This is the right rear leg of a free-standing test robot. It joins a foot drum to the welded base and also carries the mains filter. The drum is 216 mm across. From its axis to the base's side wall is 419 mm along the leg, and the leg meets that wall 30° off square. The base is 125 mm high, with its underside 65 mm above the floor. The filter weighs 0.6 kg and has two holes for M5 screws, 100 mm apart. It sits on the leg's forward face, centred 235 mm from the drum's axis and 128 mm above the floor. If the floor is uneven, this foot may carry half the robot's weight, 2.8 kN. Ten a year, painted with the base.

A leg loaded at its end wants height more than width, so I stand a flat bar on edge: S235, 125 × 32 mm, flush with the base at top and bottom. With 2.8 kN at 419 mm the moment is 1,170 N m, and the bar sees 14 MPa. Stiffness is ample and the welds are long.

The bar is sawn square at the drum and mitred 30° at the base. Against the drum's 108 mm radius, the square end stands off only 1.2 mm at its edges, which the weld fills, so it needs no curved cut.

Two M5 holes take the filter. They are blind, 12 mm deep in 32 mm of steel, so the back of the leg stays closed.

The part in OpenSCAD (millimetres):

```openscad
// Filter leg. The origin is on the drum's axis at the leg's mid-height, 127.5 above the floor; z is up, the base lies toward -x and the filter toward -y.

$fn = 96;

DRUM_D = 216;
REAR_FOOT = [528, 510];
REAR_SPLAY = 30;
LEG_T = 32;
LEG_H = 125;
BASE_BOTTOM = 65;
BASE_W = 330;
FILTER_AT = 235;     // along the leg from the drum's axis
FILTER_SCREWS = 50;  // half the screws' spacing
FILTER_Z = 128;      // height above the floor
PITCH = 0.8;         // of the M5 thread
eps = 0.01;

// From the drum's axis to the base's side, along the leg's middle.
function leg_length(foot, splay) = (foot[0] - BASE_W / 2) / cos(splay);

// A blind tapped hole from the origin down along -z, with the drill's run-out and tip.
module tapped_hole(d, depth, pitch) {
    drill = d - pitch;
    deep = depth + 2.5 * pitch;
    rotate_extrude()
        polygon([
            [0, eps], [d / 2, eps], [d / 2, -depth],
            [drill / 2, -depth], [drill / 2, -deep],
            [0, -deep - 0.3 * drill]
        ]);
}

// A flat bar from the drum's wall toward -x, mitred at the base.
module leg(foot, splay) {
    end = -leg_length(foot, splay);
    mitre = LEG_T / 2 * tan(splay);
    translate([0, 0, -LEG_H / 2])
        linear_extrude(LEG_H)
            polygon([
                [-DRUM_D / 2, -LEG_T / 2],
                [-DRUM_D / 2, LEG_T / 2],
                [end + mitre, LEG_T / 2],
                [end - mitre, -LEG_T / 2]
            ]);
}

difference() {
    leg(REAR_FOOT, REAR_SPLAY);
    for (x = [-FILTER_SCREWS, FILTER_SCREWS])
        translate([-FILTER_AT + x, -LEG_T / 2, FILTER_Z - BASE_BOTTOM - LEG_H / 2])
            rotate([90, 0, 0])
                tapped_hole(5, 12, PITCH);
}
```
